Design the cap that encloses the setting spring, 8.5 mm outside, of a pump's flow regulator and carries its M6 x 1 adjusting screw and locknut on the axis. Counted from the face of the regulator's iron body, the hole has an O-ring seat 14.4 mm wide and 2.5 mm deep, chamfered to 15.2 mm at the mouth, then an M14 x 1 thread to 13 mm depth; an 11.5 mm spring seat rests with its outer face 16 mm inside and must stop after 2 mm of outward travel, while an 8.9 mm disc, sealed for a 9 mm bore by a ring 9.6 mm wide before it enters, needs its outer face to travel from 15 to 21.5 mm outside. We need 6,000 a year for outdoor machines, with mineral oil inside at -20 to 90 °C and 250 bar, peaks of 315 bar, and a neighbouring hexagon that leaves 11.3 mm of radius.

Oil at 315 bar acts on the 14.4 mm seal circle and lifts the cap with 163 mm² x 31.5 MPa = 5.1 kN. I would tighten it to roughly 10 kN, to be tested, so that the shoulder stays closed.

The weak place is the neck under the shoulder. It is 12 mm wide, to squeeze a 1.5 mm O-ring by 20 %, and the 9 mm bore leaves a 1.5 mm wall. There 10 kN / 49.5 mm² gives about 200 MPa before torsion and pressure, so I choose 42CrMo4.

Hexagon bar of 18 mm saves milling flats. It covers the 15.2 mm mouth, and its corners reach 10.4 mm, clear of the neighbour. The turned part is blackened.

A plain nose runs on past the thread to 14 mm depth and stops the spring seat after 2 mm. The bore's mouth widens to 9.8 mm to gather the disc's ring. Its closed end, 21.5 mm outside, retains the disc even with the screw removed. The 7.5 mm end wall gives the M6 screw 7.5 turns of thread against an oil thrust of 63.6 mm² x 31.5 MPa = 2.0 kN.

The model, in FreeCAD:

```python
"""Sensing housing."""

from math import cos, radians, sin, tan

import FreeCAD as App
import Part
from FreeCAD import Vector

SMALL_PLUG = (10, 1, 8, 1, 14, 3.5, 5)
LEAD_IN = 30  # degrees, before an O-ring's seat
VALVE_L = 87
VALVE_STEP = 10
SENSE_Z = 43.5
SPOOL_L = 52
SPOOL_LIFT = 2
SEAT_T = 3
SEAT_CONE = 2
DISC_LEAD = 0.4
END_WALL = 7.5
ADJUSTER_D = 6
SENSE = dict(x=VALVE_STEP, z=SENSE_Z, thread=(14, 1, 11.5, 1.5), floor=64, hexagon=18, length=29,
             bore=9, seat=11.5, spigot=5.4, spring=28, screw=25, turns=(-3.5, 3))


def gland(d, pitch, length, cord, *_):
    """Neck diameter, seat diameter and length of the O-ring's room behind a thread: 20 % squeeze."""
    return d - 2 * pitch, d - 2 * pitch + 1.6 * cord, cord + pitch


def seat_x(stage):
    return stage["x"] + SMALL_PLUG[2] + SPOOL_L - SEAT_CONE


def nose_length(stage):
    """A spring housing's nose stops the seat at the end of the spool's lift."""
    return VALVE_L - seat_x(stage) - SEAT_T - SPOOL_LIFT


def turned(*outline):
    """A solid of revolution about z, from (radius, z) corners."""
    points = [Vector(r, 0, z) for r, z in outline]
    face = Part.Face(Part.makePolygon(points + points[:1]))
    return face.revolve(Vector(0, 0, 0), Vector(0, 0, 1), 360)


stage = SENSE

(d, pitch, thread, _), (neck, _, neck_l) = stage["thread"], gland(*stage["thread"])
nose, length, flat = nose_length(stage), stage["length"], stage["hexagon"] / 2

corner = flat / cos(radians(30))
corners = [Vector(corner * cos(radians(60 * i)), corner * sin(radians(60 * i)), 0) for i in range(6)]
housing = Part.Face(Part.makePolygon(corners + corners[:1])).extrude(Vector(0, 0, length))
housing = housing.common(Part.makeCone(flat + length * tan(radians(60)), flat - 0.5, length))
housing = housing.fuse(turned((0, 0), (neck / 2, 0), (neck / 2, -neck_l), (d / 2, -neck_l), (d / 2, pitch - thread),
                              (neck / 2, -thread), (neck / 2, -nose), (0, -nose))).removeSplitter()

nose_end = Vector(0, 0, -nose)
sink = stage["bore"] / 2 + DISC_LEAD
housing = housing.cut(Part.makeCylinder(stage["bore"] / 2, nose + length - END_WALL, nose_end))
housing = housing.cut(Part.makeCylinder(ADJUSTER_D / 2, nose + length + 1, nose_end))
housing = housing.cut(Part.makeCone(sink, 0, sink / tan(radians(LEAD_IN)), nose_end))

result = housing.removeSplitter()
Part.show(result)
```
